A 280 mm axial fan pulls 0.3 m³/s through a chiller's condenser coil. The shroud joins coil and fan, so that all the fan's air has passed the fins.

Datum: the fan's axis, and the rear face of the coil's two end-plate flanges. x is sideways, z up.

- End plates: inner faces at x ±150; flanges reach ±169, with tapped M4 holes at x ±161, z −112, −40, +40 and +88, and 7 mm clearance holes at z 0.
- Fins: z ±150, beginning 45 mm in front of the datum. Foam seals cover their edges from 57 mm on.
- Fan: blades reach from about 20 mm behind the datum to 22 mm in front. Tip gap 3 to 6 mm.
- Fan stay: rests on the rear, with holes at x ±161, z 0 and ±40. It must be joined to the shroud before both go into the machine.
- Wire guard, 230 g: four M4 eyes on the rear, at radius 166 on the diagonals.
- The near side of a pipe passes at x +172.5.
- 3,000 a year.

Air must reach the fan only through the fins, and the fan needs a close, round opening. At 3,000 a year I cut and bend this from 1 mm galvanised sheet, which needs no die of its own.

The opening is 288 mm, 4 mm clear of the blade tips all round. Its plane lies about halfway along the blades' depth.

Only top and bottom have flanges, because the coil's end plates already close the sides. The flanges are 299 mm wide, which leaves 0.5 mm at each plate. They reach 55 mm forward and overlap the fins by about 10 mm, with 1 mm of clearance. They also stiffen the sheet where it is weakest: above and below the opening only 8 mm remains.

The sheet widens to 338 mm to lie on the end plates' flanges. Eight clearance holes take the screws into them. Two more holes, level with the axis, are extruded and tapped M4, so stay and shroud become one unit on the bench. Four others like them hold the guard.

The model, in CadQuery:

```python
"""Shroud, placed as in the cabinet: the brief's datum lies at y = SHROUD_Y, z = COIL_Z, and the coil is toward +y."""

import cadquery as cq

SKIN = 1
CLEAR = {3: 3.4, 4: 4.5, 5: 5.5, 6: 6.6, 8: 8.5}
COIL_Y = 437.5
COIL_Z = 262
COIL_H = 300
COIL_X = 150
COIL_FLANGE_X = 169
COIL_SCREW_X = 161
SHROUD_FRONT = COIL_Y - 22.5
SHROUD_Y = 360
FAN_D = 280
FAN_GAP = 4
GUARD_EYE = 166
TAP_D = 4
COLLAR_H = 1.2

rear, front = SHROUD_Y - SKIN, SHROUD_FRONT
low, high = COIL_Z - (COIL_H / 2 + 2), COIL_Z + (COIL_H / 2 + 2)

# Screw places on the rear sheet, from the fan's axis
shroud = [(s * COIL_SCREW_X, z - COIL_Z) for s in (1, -1) for z in (150, 350)]
stay = [(s * COIL_SCREW_X, 0) for s in (1, -1)]
stay_feet = [(s * COIL_SCREW_X, k * 40) for s in (1, -1) for k in (1, -1)]

# Bent channel, with inner radii of one thickness
inside = (
    cq.Workplane("XY", origin=(0, SHROUD_Y, COIL_Z))
    .box(2 * COIL_X - 1, front - SHROUD_Y, high - low - 2 * SKIN, centered=(True, False, True))
    .edges("|X and <Y").fillet(SKIN)
)
channel = (
    cq.Workplane("XY", origin=(0, rear, COIL_Z))
    .box(2 * COIL_X - 1, front - rear, high - low, centered=(True, False, True))
    .edges("|X and <Y").fillet(2 * SKIN)
    .cut(inside)
)

# Flange to the coil
flange = (
    cq.Workplane("XZ", origin=(0, rear, COIL_Z))
    .rect(2 * COIL_FLANGE_X, COIL_H - 2)
    .extrude(-SKIN)
    .edges("|Y").fillet(3)
)

# Extruded and tapped holes for the stay and the guard
collars = (
    cq.Workplane("XZ", origin=(0, SHROUD_Y, COIL_Z))
    .pushPoints(stay).circle((TAP_D + SKIN) / 2)
    .polarArray(GUARD_EYE, 45, 360, 4).circle((TAP_D + SKIN) / 2)
    .extrude(-COLLAR_H)
)

holes = (
    cq.Workplane("XZ", origin=(0, rear - 1, COIL_Z))
    .circle(FAN_D / 2 + FAN_GAP)
    .pushPoints(shroud + stay_feet).circle(CLEAR[4] / 2)
    .pushPoints(stay).circle(TAP_D / 2)
    .polarArray(GUARD_EYE, 45, 360, 4).circle(TAP_D / 2)
    .extrude(-5)
)

result = channel.union(flange).union(collars).cut(holes)
```
